If the steering of a driverless truck overruns its ±90°, a piece that turns with the ring gear must hit a fixed post between 91° and 96°. Measured from the steering axis, the 24 mm posts stand at 168 mm radius, 103° either side of straight ahead for this piece, and end 9 mm below the gear's lower face, which has two M8 threads at 126 mm out and 22 mm either side of the centre line. Below that face a gearbox flange fills the middle to 112 mm radius and a splash plate with a hole of 138 mm radius begins 12 mm down; the steering peaks at 570 N·m, and 200 are needed a year.

The peak torque gives 570/0.168 = 3.4 kN at the post. A small flat lug of S355, laser cut from 9.53 mm plate, takes this. It overlaps the post's full 9 mm and still clears the splash plate by about 2.5 mm.

The nose is 30 mm wide. With the post's 12 mm radius, contact comes asin(27/168) = 9.2° before the post's centre, so the steering stops at about 94°. The nose reaches 8 mm beyond the post's centre, so it meets the post on a flat flank.

Towards the gear the lug widens to 72 mm to take both screws. Its inner edge lies 114 mm from the axis, 2 mm clear of the gearbox flange. The screw heads hang inside the hole in the splash plate. Where the nose begins, 16 mm from the contact, bending is 3,400 × 16/1,430 = 38 MPa.

CAD program (CadQuery, mm):

```python
"""Stop lug. Under the ring gear; it meets a stop post just beyond each end of the steering range."""

import cadquery as cq

T10 = 9.53
CLEAR = {3: 3.4, 4: 4.5, 5: 5.5, 6: 6.6, 8: 9, 10: 11, 12: 13.5, 16: 17.5, 20: 22}
STOP_PCD = 336
STOP_LUG_SCREWS = [(126, -22), (126, 22)]


def mirrored(half):
    """An outline from its half and that half's mirror image."""
    return half + [(x, -y) for x, y in half[::-1]]


result = (
    cq.Workplane("XY")
    .polyline(mirrored([(114, 36), (140, 36), (150, 15), (STOP_PCD / 2 + 6, 15)]))
    .close()
    .extrude(T10)
    .edges("|Z exc (<X or >X)")
    .fillet(8)
    .edges("|Z and <X")
    .fillet(5)
    .edges("|Z and >X")
    .fillet(3)
    .faces(">Z")
    .workplane(origin=(0, 0, 0))
    .pushPoints(STOP_LUG_SCREWS)
    .hole(CLEAR[8])
)
```
